A vacuum lifting beam is built from steel tanks. This part closes a tank's outer end.

- Tank: tube of 267 mm outside diameter, with a wall of 6.35 mm on one tank and 8 mm on the other. The same part fits both, and its rim meets the tube's square end.
- Pressure: full vacuum inside, 0.1 MPa from outside, cycled many times a day. The joint must be airtight.
- A guiding handle of 16 mm round bar is welded to the outside. Its two legs lie 196 mm apart, centred on the tank's axis and parallel to it. The grip's inner face is 108 mm from the tube's end; leave at least 35 mm behind it for a gloved hand.
- Handle load: 500 N in any direction.
- Outdoor use, wet and dusty.
- 40 a year.

A flat disc would close the tube, but a dished head is stiffer under outside pressure and puts a straight rim at the weld. I spin it from a disc of S235: 40 a year don't pay for a press tool.

The 20 mm skirt has the tube's 267 mm diameter. A 33 mm knuckle leads into a crown of 190 mm radius. The middle is a flat 70 mm across, where the spinning lathe clamps the disc.

Pressure hardly loads it: the flat middle bends, so a sphere's formula would flatter it, but even a flat 6 mm disc merely resting on the tube's rim would see 1.24 × 0.1 × (133.5 / 6)² = 61 MPa, against S235's yield of 235 MPa, and the dish sees far less. The 6 mm wall is there for welding to the 6.35 and 8 mm tubes, and to give the handle a firm base.

The head stands 67 mm out from the tube, which leaves 41 mm behind the grip.

CAD program (CadQuery, mm):

```python
"""End head."""

from math import asin, cos, degrees, radians, sin
import cadquery as cq


def polar(radius, angle):
    return (radius * cos(radians(angle)), radius * sin(radians(angle)))


TANK_D = 267
TANK_R = TANK_D / 2
HEAD_WALL, HEAD_SKIRT, HEAD_KNUCKLE, HEAD_CROWN = 6, 20, 33, 190
HEAD_FLAT = 35  # radius of the flat that the spinning lathe clamps
HEAD_SLOPE = degrees(asin((TANK_R - HEAD_KNUCKLE - HEAD_FLAT) / (HEAD_CROWN - HEAD_KNUCKLE)))
CROWN_Z = HEAD_SKIRT - (HEAD_CROWN - HEAD_KNUCKLE) * cos(radians(HEAD_SLOPE))


def dish(inset):
    """The solid of a dished head, so far inside its outer face."""
    rim, crown = TANK_R - inset, HEAD_CROWN - inset
    out, up = polar(crown, 90 - HEAD_SLOPE)
    blend = (HEAD_FLAT + out, CROWN_Z + up)
    out, up = polar(HEAD_KNUCKLE - inset, (90 - HEAD_SLOPE) / 2)
    knuckle_mid = (TANK_R - HEAD_KNUCKLE + out, HEAD_SKIRT + up)
    out, up = polar(crown, 90 - HEAD_SLOPE / 2)
    crown_mid = (HEAD_FLAT + out, CROWN_Z + up)
    return (
        cq.Workplane("XZ")
        .moveTo(0, 0)
        .lineTo(rim, 0)
        .lineTo(rim, HEAD_SKIRT)
        .threePointArc(knuckle_mid, blend)
        .threePointArc(crown_mid, (HEAD_FLAT, CROWN_Z + crown))
        .lineTo(0, CROWN_Z + crown)
        .close()
        .revolve(360, (0, 0, 0), (0, 1, 0))
    )


def make_end_head():
    return dish(0).cut(dish(HEAD_WALL))


result = make_end_head()
```
